You are designing the fork that carries a spray jet and lets it pan and tilt by hand. 8,000 a year.

Datum: the pan axis, on the plastic saddle below. The fork turns 90 degrees each way on a 14 mm sleeve. A spring washer, 22 mm across, presses on it from above at a height of 20 mm, under an M10 bolt head. An 8 mm stop pin, fixed in the fork 18 mm from the axis on the side to which the jet blows (+y), runs in the saddle.

The tilt axis is 185 mm up. The duct's round side faces, 64 mm across, stand 126 mm out, each with a 2.5 mm rubber washer to be squeezed by a fifth. M8 knob studs clamp them. A 6 mm pin on each, 16 mm straight below the tilt axis when the jet is level, must stop tilt at −10 and +90 degrees. A cover with a 4 mm peg, 60 mm below that axis, closes each arm outside. The duct sweeps a radius of 142 mm.

The jet weighs 4 kg; allow 200 N sideways. Outdoors, wet.

With 8,000 a year and slots, bosses and bearing faces in one piece, injection moulding wins. PA6-GF30 gives the stiffness.

The arms' inner faces stand 128 mm out, which squeezes the rubber washers from 2.5 to 2 mm. Each upright arm is a tray, open outward: a 4.5 mm plate with a rim to 13 mm depth, about 74 mm wide. If both arms share 200 N, 81 mm above the tray's foot, the rim there sees about 29 MPa. The cover hides the tray.

The foot and sloping arms form a channel with a 3.5 mm floor and side walls that thin from 4.7 mm at the foot to 2.6 mm at the knees, open upward and ribbed round the pan boss. The boss is 20 mm high, as the spring washer needs. All this lies low enough for the duct to sweep over it. The thick knees are cored from below in three cells each.

Arc slots through both arm plates end the tilt. The channel and cells draw straight; two slides form the arms' outer sides.

Without drains, rain and spray liquid would stand in the foot up to the top of its 22 mm sides, about 0.18 litre. So each of the six pockets between its ribs has a 5 mm hole through the floor, close to a side wall. The saddle's corners reach 40 mm from the pan axis, so in the four large pockets the holes lie at least 46 mm from it. In the two small pockets, in line with the bosses, they can lie only 30 mm out, where the saddle shuts them at some pan angles; from each of these a groove in the floor's underside, 6 mm wide and 1.5 mm deep, leads out to the foot's edge. Holes and grooves draw straight too.

The part in build123d (millimetres):

```python
"""Yoke."""

import math
from build123d import *

SLEEVE_D = {6: 10, 8: 15, 10: 14}
HOOP_TOP = 836
JET_Z = 1025
TILT = (-10, 90)
SADDLE_T, PAN_PIN, PAN_PIN_R, TILT_PIN, TILT_PIN_R = 4, (8, 20), 18, (6, 24), 16  # grooved pins that run in slots and end the ranges
PAN_D = SLEEVE_D[10]
YOKE_Z = HOOP_TOP + SADDLE_T
YOKE_H = JET_Z - YOKE_Z
YOKE_FOOT, YOKE_KNEE, YOKE_OUT, YOKE_IN, YOKE_HALF_W, YOKE_WALL, YOKE_BOSS_H = 72, 100, 146, 128, 37, 3.5, 20
ARM_PLATE = 132.5
ARM_RIM = 141
ARM_FOOT = 104
ARM_PEG_D = 4
ARM_PEG_Z = 125
COVE = 1.5
ADD, CUT, KEEP = Mode.ADD, Mode.SUBTRACT, Mode.INTERSECT
ORIGIN = [(0, 0)]
FRONT = Plane(origin=(0, 0, 0), x_dir=(1, 0, 0), z_dir=(0, -1, 0))  # sketches in x, z


def tan(degrees):
    return math.tan(math.radians(degrees))


def mirrored(corners):
    """A closed outline from its half at +u."""
    return [*corners, *((-c[0], *c[1:]) for c in reversed(corners) if c[0])]


def outline(corners, plane=Plane.XY):
    """A sketch through corners (u, v) or (u, v, radius)."""
    with BuildSketch(plane) as sketch:
        Polygon(*[c[:2] for c in corners], align=None)
        for c in corners:
            if len(c) > 2 and c[2] > 0:
                fillet(sketch.vertices().sort_by_distance((c[0], c[1], 0))[0], c[2])
    return sketch.sketch


def beside(corners, gap, closed=False):
    """The line that runs at a gap to the left of the given one, with concentric radii."""
    out = []
    for k, c in enumerate(corners):
        here = Vector(*c[:2])
        before = (here - Vector(*corners[k - 1][:2])).normalized() if k or closed else None
        after = (Vector(*corners[(k + 1) % len(corners)][:2]) - here).normalized() if k < len(corners) - 1 or closed else before
        before = after if before is None else before
        point = here + Vector(0, 0, 1).cross(before + after) * (gap / (1 + before.dot(after)))
        radius = [max(c[2] - gap * math.copysign(1, before.cross(after).Z), 0.3)] if len(c) > 2 else []
        out.append((point.X, point.Y, *radius))
    return out


def prism(corners, start, end, plane=Plane.XY, mode=ADD):
    extrude(outline(corners, plane.offset(start)), end - start, dir=plane.z_dir, mode=mode)


def drafted(corners, start, end, draft, plane=Plane.XY, mode=ADD):
    """An anticlockwise outline that draws in by the draft from start to end."""
    inner = beside(corners, abs(end - start) * tan(draft), closed=True)
    loft([outline(corners, plane.offset(start)), outline(inner, plane.offset(end))], ruled=True, mode=mode)


def rectangle(u0, u1, v0, v1, radius=0):
    (u0, u1), (v0, v1) = sorted((u0, u1)), sorted((v0, v1))
    return [(u, v, radius) if radius else (u, v) for u, v in ((u0, v0), (u1, v0), (u1, v1), (u0, v1))]


def pegs(diameter, start, end, at=ORIGIN, plane=Plane.XY, draft=0, mode=ADD):
    """Round bosses from start to end; with draft they narrow toward the end."""
    tip = diameter / 2 - abs(end - start) * tan(draft)
    for_each = [Plane(plane.from_local_coords((u, v, start)), z_dir=plane.z_dir * (1 if end > start else -1)) for u, v in at]
    add([Solid.make_cone(diameter / 2, tip, abs(end - start), p) if draft else Solid.make_cylinder(diameter / 2, abs(end - start), p) for p in for_each], mode=mode)


def holes(diameter, start, end, at=ORIGIN, plane=Plane.XY, draft=0):
    pegs(diameter, start, end, at, plane, draft, CUT)


def arc_slot(radius, first, last, width, plane):
    with BuildSketch(plane) as sketch:
        with BuildLine() as path:
            CenterArc((0, 0), radius, first, last - first)
        SlotArc(path.edge(), width)
    return sketch.sketch


def creases(piece, convex, where=lambda point: True):
    """The sharp outer or inner edges of a piece in the making, as far as their middles lie where asked."""
    solid = piece.solid()
    found, faces = [], [(face, set(face.edges())) for face in solid.faces()]
    for edge in solid.edges():
        point, pair = edge.position_at(0.5), [face for face, rim in faces if edge in rim]
        if where(point) and len(pair) == 2:
            a, b = (face.normal_at(point) for face in pair)
            if a.dot(b) < 0.999 and solid.is_inside(point + (a - b).normalized() * 0.5) != convex:
                found.append(edge)
    return found


def cove(piece, radius=COVE, where=lambda point: True):
    """Rounds inside corners."""
    fillet(creases(piece, False, where), radius)


def at_height(z):
    return lambda point: abs(point.Z - z) < 0.01


SLOT_PLAY = 0.4
YOKE_BELLY = [(YOKE_FOOT, 0, 12), (YOKE_OUT, YOKE_KNEE)]
YOKE_DRAFT, PIN_BOSS_H = 0.6, 17
DRAIN_D, DRAINS = 5, [(0, -30), *[(x, 30) for x in (-55, -36, 0, 36, 55)]]  # one in each pocket of the foot


def yoke_inner(z):
    return YOKE_IN + (z - YOKE_H) * tan(YOKE_DRAFT)


def arm_outline(inset, low=ARM_FOOT, corner=()):
    """An upright arm, seen along the tilt axis."""
    top = YOKE_H + YOKE_HALF_W
    return mirrored([(YOKE_HALF_W + (YOKE_H - low) * tan(YOKE_DRAFT) - inset, low + inset, *corner), (YOKE_HALF_W - 0.4 - inset, top - inset, YOKE_HALF_W - 0.6 - inset)])


top, foot = YOKE_H + YOKE_HALF_W, YOKE_HALF_W + YOKE_H * tan(YOKE_DRAFT)
slack = math.degrees(SLOT_PLAY / 2 / TILT_PIN_R)
with BuildPart() as channel:  # the foot and the sloping arms are a channel, open upward
    floor = beside([(0, 0), *YOKE_BELLY], YOKE_WALL)
    rise = floor[2][1] - (floor[2][0] - yoke_inner(80)) * YOKE_KNEE / (YOKE_OUT - YOKE_FOOT)
    prism(mirrored([floor[1], (yoke_inner(rise), rise, 4), (yoke_inner(120), 120)]), -50, 50, FRONT)
    prism(mirrored([(foot - YOKE_WALL - 1.3, 0), (foot - YOKE_WALL - 0.1, 121)]), -150, 150, Plane.YZ, KEEP)
    pegs(22, 0, YOKE_BOSS_H, draft=1, mode=CUT)
    pegs(16, 0, PIN_BOSS_H, [(0, PAN_PIN_R)], draft=1, mode=CUT)
    for x, y0, y1 in [(s * x, *ends) for s in (-1, 1) for x, *ends in ((44, -40, 40), (5.5, -40, 0), (5.5, PAN_PIN_R, 40))]:
        prism([(x - 1.3, 0), (x + 1.3, 0), (x + 1, PIN_BOSS_H), (x - 1, PIN_BOSS_H)], -y0, -y1, FRONT, CUT)
    fillet(creases(channel, True, lambda p: YOKE_WALL + 1 < p.Z < PIN_BOSS_H - 1 and abs(p.X) < 50), COVE + 0.5)
    fillet(creases(channel, True, at_height(YOKE_WALL)), COVE)
with BuildPart() as yoke:
    arm = [(YOKE_OUT - 0.1, ARM_FOOT), (ARM_RIM, ARM_FOOT), (ARM_RIM, top + 1), (yoke_inner(top + 1), top + 1), (yoke_inner(106), 106)]
    prism(mirrored([*YOKE_BELLY, *arm, (62, 22, 10)]), -50, 50, FRONT)
    prism(arm_outline(0, 0), -150, 150, Plane.YZ, KEEP)
    add(channel.part, mode=CUT)
    for s in (-1, 1):
        for y in (-23.5, 0, 23.5):  # the knee is cored from below, the upright arm from outside
            drafted(rectangle(s * (YOKE_IN + 1.4), s * (YOKE_OUT - 2.5), y - 10.7, y + 10.7, 2.5), 70, ARM_FOOT - 2.8, 0.7, mode=CUT)
        drafted(arm_outline(3, ARM_FOOT - 3, [2.5]), s * ARM_RIM, s * ARM_PLATE, 1, Plane.YZ, CUT)
    cove(yoke, COVE, lambda p: at_height(ARM_FOOT - 2.8)(p) or abs(abs(p.X) - ARM_PLATE) < 0.01)
    for s in (-1, 1):
        holes(8.3, s * (YOKE_IN - 2), s * ARM_PLATE, [(0, YOKE_H)], Plane.YZ)
        holes(ARM_PEG_D, s * (YOKE_IN - 2), s * ARM_PLATE, [(0, ARM_PEG_Z)], Plane.YZ)
        stop = arc_slot(TILT_PIN_R, 270 + TILT[0] + slack, 270 + TILT[1] - slack, TILT_PIN[0] + SLOT_PLAY, Plane.YZ.shift_origin((0, 0, YOKE_H)).offset(s * (YOKE_IN - 2)))  # tilt stop
        extrude(stop, 8, dir=(s, 0, 0), mode=CUT)
    holes(PAN_D + 0.6, 0, YOKE_BOSS_H, draft=0.5)
    holes(PAN_PIN[0] - 0.05, 0, PIN_BOSS_H, [(0, PAN_PIN_R)])
    holes(DRAIN_D, 0, YOKE_WALL + 1, DRAINS, draft=1)
    for s in (-1, 1):  # grooves lead out from the two drains that the saddle can cover
        drafted(rectangle(-3, 3, s * 27, s * 40), 0, 1.5, 1, mode=CUT)

result = yoke.part
```
